- Fairs the front of an underwater motor, so that water reaches the propeller smoothly, and covers the end of its shaft.
- Datum: the motor base's front face, a ring 54 mm across, on the shaft's axis.
- The base has a recess 36.3 mm across and 2 mm deep, and two M3 threads, 5 mm deep, opposite each other at radius 23 mm.
- Inside the recess, three screw heads reach out to 32.7 mm diameter. The shaft's end and a turning collar 14 mm across stand up to 7 mm ahead of the datum.
- A guard leaves 60 mm free ahead on the axis and keeps stones out.
- Flow up to about 5 m/s; fresh water and fine silt.
- It comes off with a hex key for service.
- 300 a year.

The load is only flowing water, and 300 a year of a shape with deep screw pockets does not justify a mould. I have it laser-sintered in PA12.

The outside starts parallel to the 54 mm hub, runs straight for 7 mm and rounds over to a blunt tip 36 mm ahead. That stays well inside the guard.

A pilot ring 36 mm across and 1.8 mm high centres it in the base's recess. It does not touch bottom, so the cone seats on its outer face. The ring's inside is 33.4 mm, just clear of the three screw heads.

A cavity 30 mm across leaves ample room for collar and shaft.

The two screws sit in 6.2 mm pockets sunk from the front, with 7 mm of nylon under each head. An M3 x 12 screw then fills the 5 mm thread, and a key reaches it straight from ahead.

CAD program (build123d, mm):

```python
"""Nose cone. Its seat lies on z = 0."""

import math
from build123d import *

FLIP = Rot(180, 0, 0)
CLEAR = {3: 3.4, 4: 4.5, 5: 5.5}  # clearance holes for metric screws
HUB_R = 27
NOSE_L = 36
NOSE_SCREW_R = 23
NOSE_SEAT = 7
NOSE_PILOT = 36
LEAD_ANGLE = 45


def circle(diameter, count, start=0):
    return [(diameter / 2 * math.cos(a := math.radians(start + 360 * k / count)), diameter / 2 * math.sin(a)) for k in range(count)]


NOSE_SCREWS = circle(2 * NOSE_SCREW_R, 2, LEAD_ANGLE + 90)

pilot = NOSE_PILOT / 2
with BuildPart() as nose:
    with BuildSketch(Plane.XZ):
        with BuildLine():
            Polyline((0, -NOSE_L), (0, 4 - NOSE_L), (15, -20), (15, -2), (pilot - 1.3, -2), (pilot - 1.3, 1.8), (pilot - 0.4, 1.8), (pilot, 1.4), (pilot, 0), (HUB_R, 0), (HUB_R, -NOSE_SEAT))
            Spline((HUB_R, -NOSE_SEAT), (17, -27), (0, -NOSE_L), tangents=((0, -1), (-1, 0)))
        make_face()
    revolve(axis=Axis.Z)
    with Locations(*[Pos(x, y, -NOSE_L) * FLIP for x, y in NOSE_SCREWS]):
        CounterBoreHole(CLEAR[3] / 2, 3.1, NOSE_L - NOSE_SEAT)

result = nose.part
```
